All the fuel that a diesel pump delivers leaves through this connector, at up to 180 MPa. Its inner end seals without a gasket on a ground floor round a 6.2 mm bore, 12 mm below the pump's face, in a hole threaded M14 × 1.5 from 2.3 mm above the floor; a valve spring, 3.6 mm inside and 5 mm outside, stands on it there. Outside, a rail pipe with a 60° cone is held by an M14 × 1.5 nut, and a spanner must hold the connector while the nut is tightened. One goes into each of 100,000 pumps a year.

Two threads with a spanner hexagon between them point to hexagon bar, turned from both ends. I use 42CrMo4, hardened to 34 HRC, with nose and cone ground and masked while the rest is zinc plated.

The bore is 3 mm: smaller than the spring's inside, so the spring has a ring to stand on. Along this bore the wall is thinnest at the 8.5 mm nose, where 180 MPa gives a hoop stress of about 230 MPa.

The nose must touch before anything else does. So the 17 mm hexagon starts 2.65 mm outside the pump's face, with a thread relief under it. The hexagon is 6 mm thick. Beyond it a second relief and the pipe nut's thread bring the length to 34 mm, and the cone opens from 3 to 7.5 mm at the end.

CAD program (CadQuery, mm):

```python
"""Outlet union."""

import math
import cadquery as cq

RELIEF_L = 2.65
RELIEF = 2.2
CLOSURE_M = 14
CLOSURE_L = 12
CLOSURE_NOSE = 8.5
CLOSURE_THREAD_L = 7.4
UNION_HEX, UNION_BORE, UNION_CONE, UNION_L = 17, 3, 7.5, 34  # M14 x 1.5 with the 60 degree cone of ISO 2974
NIPPLE_HEX_L = 6


def thread_under(shoulder, d, length):
    """Half section of a fine thread under a shoulder, from its tip to its relief."""
    root, tip = (d - RELIEF) / 2, shoulder - length
    return [(root, tip), (d / 2, tip + RELIEF / 2), (d / 2, shoulder - RELIEF_L), (root, shoulder - RELIEF_L), (root, shoulder)]


CLOSURE_TIP = [(CLOSURE_NOSE / 2, 0), (CLOSURE_M / 2 - 1.2, 1.3), (CLOSURE_M / 2 - 1.2, CLOSURE_L - CLOSURE_THREAD_L - 1.2),
               (CLOSURE_M / 2, CLOSURE_L - CLOSURE_THREAD_L)]
UNION_HEX_Z = CLOSURE_L + RELIEF_L, CLOSURE_L + RELIEF_L + NIPPLE_HEX_L


def hex_collar(across, z0, z1):
    """Half section of a collar that leaves a chamfered hexagon."""
    return [(across / 2 - 0.2, z0), (0.6 * across, z0 + 1.2), (0.6 * across, z1 - 1.2), (across / 2 - 0.2, z1)]


(low, high), cone = UNION_HEX_Z, (UNION_CONE - UNION_BORE) / 2 * math.sqrt(3)
outer_thread = [(r, UNION_L + high - z) for r, z in thread_under(UNION_L, CLOSURE_M, UNION_L - high)]
profile = [(UNION_BORE / 2, 0), *CLOSURE_TIP, *thread_under(low, CLOSURE_M, low)[2:], *hex_collar(UNION_HEX, low, high), *outer_thread[::-1],
           (UNION_CONE / 2, UNION_L), (UNION_BORE / 2, UNION_L - cone)]

hexagon = cq.Workplane("XY").polygon(6, UNION_HEX / math.cos(math.pi / 6)).extrude(UNION_L)

result = (
    cq.Workplane("XZ")
    .polyline(profile)
    .close()
    .revolve(360, (0, 0, 0), (0, 1, 0))
    .intersect(hexagon)
)
```
